- Separates two sample boxes in a freezer drawer; five make six places.
- Drawer: flat floor, 133.4 mm wide inside, with sides that stand 14.5 mm above the floor. Floor and sides are 0.5 mm steel sheet.
- Boxes: 85.48 mm long (±0.25) in the drawer's direction, 32 to 39 mm high, lowered in from above by gloved hands. Places repeat every 88.5 mm, and frosted boxes need at least 2 mm of play.
- Headroom: fixed parts of the rack pass 43.4 mm above the floor.
- The boxes' short ends must stay free for the fingers above the drawer's sides.
- Load: a 0.15 kg box knocking against it.
- -86 °C to 121 °C, washed and wiped.
- 20,000 a year.

At 20,000 a year this small part earns a progressive die. It is stamped from 0.5 mm stainless 304, which spot welds readily to the drawer and leaves 88 mm between walls, 2.3 mm more than the largest box.

The wall is 41.4 mm high, so it guides even the tallest box down and stays 2 mm under the rack's fixed parts. Its free top corners are rounded to 3 mm for gloves.

A 10 mm foot is welded to the floor, and two 10 mm ears to the drawer's sides, so that a knock cannot fold the wall about its foot. The ears fill the 133.4 mm inside width and end level with the sides' tops, leaving the boxes' ends free above.

The foot has a price: it lies under one edge of a box and tilts it by 0.5 mm in 76, or 0.4°.

The part in build123d (millimetres):

```python
"""Divider. Cross wall with a foot and two ears. It lies on its rear face, y up from the drawer's floor."""

from build123d import *

WIDTH = 138.2
SHEET, PLATE = 0.5, 0.8  # thin enough for a rack under 5 kg
BEND_R = 0.8
CORNER_R = 1.5
HAND_R = 3
SHELF_W = WIDTH - 2 * PLATE
DIVIDER_W = 130
DIVIDER_H = 41.4
SIDE_PLAY = 0.6
DRAWER_W = SHELF_W - 2 * (SHEET + SIDE_PLAY)
INSIDE_W, SIDE_H = DRAWER_W - 2 * SHEET, 15  # a box is gripped above the low sides
TAB = 10
RELIEF_Z = 2.5
ON_BASE = (Align.CENTER, Align.MIN)


def channel(width, height, t, r=BEND_R):
    """Section of a folded U, by its outside sizes."""
    with BuildSketch() as section:
        Rectangle(width, height, align=ON_BASE)
        fillet(section.vertices().group_by(Axis.Y)[0], r + t)
        with Locations((0, t)):
            RectangleRounded(width - 2 * t, 2 * height, r, align=ON_BASE, mode=Mode.SUBTRACT)
    return section.sketch


def angle(width, height, t, r=BEND_R):
    """Section of a folded L, by its outside sizes, with its heel at the origin."""
    with BuildSketch() as section:
        Rectangle(width, height, align=Align.MIN)
        fillet(section.vertices().sort_by_distance((0, 0, 0))[0], r + t)
        with Locations((t, t)):
            RectangleRounded(2 * width, 2 * height, r, align=Align.MIN, mode=Mode.SUBTRACT)
    return section.sketch


with BuildPart() as divider:
    # Wall and foot
    with BuildSketch(Plane.YZ):
        add(angle(DIVIDER_H, TAB, SHEET))
    extrude(amount=DIVIDER_W / 2, both=True)
    fillet(divider.edges().filter_by(Axis.Z).group_by(Axis.Y)[-1], HAND_R)
    # Ears, flush with the top of the drawer's sides
    with BuildSketch(Plane.XZ.offset(-RELIEF_Z)):
        add(channel(INSIDE_W, TAB, SHEET))
    extrude(amount=RELIEF_Z + SHEET - SIDE_H)
    fillet(divider.edges().group_by(Axis.Z)[-1].filter_by(lambda edge: edge.length < 2 * SHEET), CORNER_R)

result = divider.part
```
